A mower's lower knife is carried from below at seven places, each of which must press it upwards with 130 to 160 N while it moves 19 mm to each side, 20 times a second. We need the link for one place, 1,050 a year.

The datum is the top of a rubber pivot with a 22 mm seat and an M10 thread; at the knife it yields 1 mm per 28 N. The knife's stud is 168 mm ahead: an 8 mm pin that points down from a shoulder 43.7 mm below the datum. Between them lies a fixed bar, from 20 to 77 mm ahead, with screw heads up to 6.6 mm below the datum. A holder under the bar reaches 107 mm ahead. The knives start at 136 mm and reach 37 mm below the datum, but 42 mm at the place next to the drive, where the knife's head is riveted on. The ground is 67 mm below. Sand and sap get everywhere.

If the link is itself the spring, nothing slides but the eye on its stud. A strip of 24 × 4.76 mm gives about 29 N/mm at the stud. In series with the pivot's 28 that makes 14, so 10.3 mm of preset gives 145 N. The preset is put into a shallow fold beside the pivot, which is bent further than it sits.

The strip runs over the bar, drops between holder and knives at 114 mm, and passes forward under the knives to the stud.

Beside the pivot, 145 N × 157 mm bend it with about 250 MPa. Mild steel would take a set there, and its eye would wear in the sand. Hardened plate of 450 HB serves for both. It is laser cut and folded with a 9.6 mm inside radius, twice its thickness. That is tight for this steel, so the folds are to be tested. The 8.2 mm eye is drilled, and the ends are rounded.

CAD program (CadQuery, mm):

```python
"""Lower arm, as fitted. z = 0 is the ground, 67 mm under the datum; x runs ahead from the pivot's axis.
Unloaded, the shallow fold at x = 25 is 4.1 degrees steeper than drawn, which lifts the eye by 10.3 mm."""

from math import atan2, cos, tan
import cadquery as cq

T5 = 4.76
CLEAR = {3: 3.4, 4: 4.5, 5: 5.5, 6: 6.6, 8: 9, 10: 11, 12: 13.5, 14: 15, 16: 17, 20: 20.5, 22: 22.5}
SECTION_T = 2.66
KNIFE_X = 1236
CUT_Z = 42.5
STUD_X = 32
STUD_HEIGHT = 16.5
GUIDE_X = 1100
GUIDE_Z = 67
GUIDE_WIDTH = 24
ARM_SET, LOWER_KNEE = 25, (114, GUIDE_Z + 3)  # each arm gets its set in a shallow fold beside its pivot
LOWER_EYE = CUT_Z - SECTION_T - STUD_HEIGHT - T5
STUD_EYE = 8.2
GUIDE_REACH = KNIFE_X + STUD_X - GUIDE_X
BEND_R = 9.6  # inside radius of the folds


def folds(points):
    """Selects the edges across the sheet at the given corners (x, z) of its section."""
    a, b, c = (cq.selectors.NearestToPointSelector((x, 0, z)) for x, z in points)
    return a + b + c


pin_z = LOWER_EYE
x0, x1 = -GUIDE_WIDTH / 2, GUIDE_REACH + GUIDE_WIDTH / 2
knee_x, knee_z = LOWER_KNEE
slope = atan2(knee_z - GUIDE_Z, knee_x - ARM_SET)

# corners of the section's lower and upper sides at the three folds
lower = [(ARM_SET, GUIDE_Z), LOWER_KNEE, (knee_x, pin_z)]
upper = [
    (ARM_SET - T5 * tan(slope / 2), GUIDE_Z + T5),
    (knee_x + T5, knee_z + T5 * tan(slope) + T5 / cos(slope)),
    (knee_x + T5, pin_z + T5),
]

arm = (
    cq.Workplane("XZ")
    .polyline([(x0, GUIDE_Z), *lower, (x1, pin_z), (x1, pin_z + T5), *upper[::-1], (x0, GUIDE_Z + T5)])
    .close()
    .extrude(GUIDE_WIDTH / 2, both=True)
)
arm = arm.edges("|Y").edges(folds([lower[0], upper[1], lower[2]])).fillet(BEND_R + T5)
arm = arm.edges("|Y").edges(folds([upper[0], lower[1], upper[2]])).fillet(BEND_R)

# rounded ends
arm = arm.edges("(<X or >X) and |Z").fillet(GUIDE_WIDTH / 2 - 1)

pivot_hole = cq.Workplane("XY", origin=(0, 0, GUIDE_Z)).circle(CLEAR[10] / 2).extrude(T5)
stud_hole = cq.Workplane("XY", origin=(GUIDE_REACH, 0, pin_z)).circle(STUD_EYE / 2).extrude(T5)

result = arm.cut(pivot_hole).cut(stud_hole)
```
